We need the lower pivot of a robot's turning door, 2,000 a year.

It stands on a 3 mm steel plate, located by a 10 H7 hole and pulled down by an M5 screw with a washer from below. Taking the plate's top as zero, a 6001 bearing (12 × 28 × 8 mm) sits with its underside at 13 mm. Only the bearing's inner ring, 17 mm in outside diameter, may touch the pivot. The inner ring stays still and the door turns with the outer one, 90 degrees to and fro.

A round foot of 12 mm under the goods bay rests on the pivot's top, level with the top of the bearing, and may bring 100 N. If a guest forces the door against its stop, the bearing pushes sideways with up to 300 N. Indoors, with occasional wet cleaning.

Every working face is round and on one axis, so the pivot is turned from bright 303 bar, which cuts well and needs no coating on its fits.

From the bottom: a 9.96 mm spigot finds the reamed hole. It is 2.5 mm long in a 3 mm plate, so the screw's washer clamps the plate and not the spigot. The collar is 16 mm across and 13 high. It sets the bearing's height and stays inside the 17 mm inner ring. The journal is 12.01 mm, a light press fit for a ring that must not creep. It is 8 mm long, so its top ends flush with the bearing and carries the bay's foot.

An M5 thread runs right through. At the collar's foot, 300 N × 17 mm = 5.1 Nm on a 16 mm section with a 5 mm hole gives 13 MPa. The diameter follows from the seat under the bearing, not from strength.

CAD program (build123d, mm):

```python
"""Door pivot."""

from build123d import *

PIVOT_D = 16
PIVOT_COLLAR = 13
BEARING = (12, 28, 8)
PILOT_D, PILOT_L = 10, 2.5  # the spigot stands in the plate's 10 H7 hole
UP = (0, 0, 1)


def across(y):
    """The upright plane at y, seen from the front: x to the right, z up, its normal toward the front."""
    return Plane.XZ.offset(-y)


def turned(profile, mode=Mode.ADD, y=0):
    """A profile of (radius, z) revolved about an upright axis."""
    with BuildSketch(across(y)) as half:
        Polygon(*profile, align=None)
    revolve(half.sketch, Axis((0, y, 0), UP), mode=mode)


EDGE = 0.5
JOURNAL_D, SPIGOT_D = BEARING[0] + 0.01, PILOT_D - 0.04  # 12 m5, 10 e8
collar = PIVOT_COLLAR
pilot = PILOT_L

journal, tip = JOURNAL_D / 2, SPIGOT_D / 2
foot = [(2.5, -pilot), (tip - EDGE, -pilot), (tip, EDGE - pilot), (tip, 0)] if pilot else [(2.5, 0)]
with BuildPart() as pin:
    turned([*foot, (PIVOT_D / 2, 0), (PIVOT_D / 2, collar), (journal, collar), (journal, collar + BEARING[2] - EDGE), (journal - EDGE, collar + BEARING[2]), (2.5, collar + BEARING[2])])

result = pin.part
```
